The wrist of a lift-assist arm needs something to hold its brake caliper. It goes between two flanges of 108 mm diameter, joined by six M8 screws evenly spaced on a 43 mm radius, with the brake midway between two of them. Both flanges have a 55 mm pilot facing the gap, 2.5 mm high below and 3 mm above, and a 6 mm dowel passes through at 45 mm radius, opposite the brake.

The caliper slides on two upright screws with M8 threads, 115 mm from the wrist axis and 15 mm to each side. Braking pushes it sideways with 525 N, 15 mm below this part. The whole load hangs through the flange joint, so the part must lie flat and true. 60 a year, indoors.

A flat plate clamped in the existing joint needs no fasteners of its own. The two pilots take up 2.5 + 3 = 5.5 mm, so a 6 mm plate just lets both flanges seat on its faces.

A 108 mm disc matches the flanges, and a tongue 52 mm wide runs out to 125 mm from the axis to hold the guides. The 525 N acts 18 mm below the plate's middle and twists the tongue with 9.5 N m; the shear is 3 x 9,500 / (52 x 6²) = 15 MPa, so S235 is enough.

The middle hole is 55.4 mm and centres the plate on the pilots. The screws pass through 9 mm holes, and the dowel through 6.2 mm, since it locates the flanges and not this plate. The guide screws get M8 threads. Outline and holes are laser-cut and finished in a drill jig. I blacken the plate, because a layer of paint in a clamped joint would creep.

CAD program (CadQuery, mm):

```python
"""Brake carrier."""

import cadquery as cq

PILOT_PLAY = 0.4
DOWEL_PASS = 6.2
WRIST_FLANGE_D = 108
WRIST_SCREW_R = 43
WRIST_SCREWS = 6
CARRIER_T = 6
TUBE_PILOT = 55
WRIST_DISC_R = 92
ARM_BRAKE = {"width": 52, "outer": 33, "guide_x": 23, "guide_y": 15, "guide_m": 8}
CLEAR = {4: 4.5, 5: 5.5, 6: 6.6, 8: 9, 10: 11, 12: 13.5, 16: 17.5}


def make_brake_carrier():
    arm = (
        cq.Workplane("XY")
        .box(WRIST_DISC_R + ARM_BRAKE["outer"], ARM_BRAKE["width"], CARRIER_T, centered=(False, True, False))
        .edges("|Z and >X")
        .fillet(6)
    )
    carrier = cq.Workplane("XY").circle(WRIST_FLANGE_D / 2).extrude(CARRIER_T).union(arm)

    guide_x = WRIST_DISC_R + ARM_BRAKE["guide_x"]
    guide_y = ARM_BRAKE["guide_y"]
    return (
        carrier.copyWorkplane(cq.Workplane("XY", origin=(0, 0, CARRIER_T)))
        .hole(TUBE_PILOT + PILOT_PLAY)
        .polarArray(WRIST_SCREW_R, 30, 360, WRIST_SCREWS)
        .hole(CLEAR[8])
        .pushPoints([(-(WRIST_SCREW_R + 2), 0)])
        .hole(DOWEL_PASS)
        .pushPoints([(guide_x, -guide_y), (guide_x, guide_y)])
        .hole(ARM_BRAKE["guide_m"])
    )


result = make_brake_carrier()
```
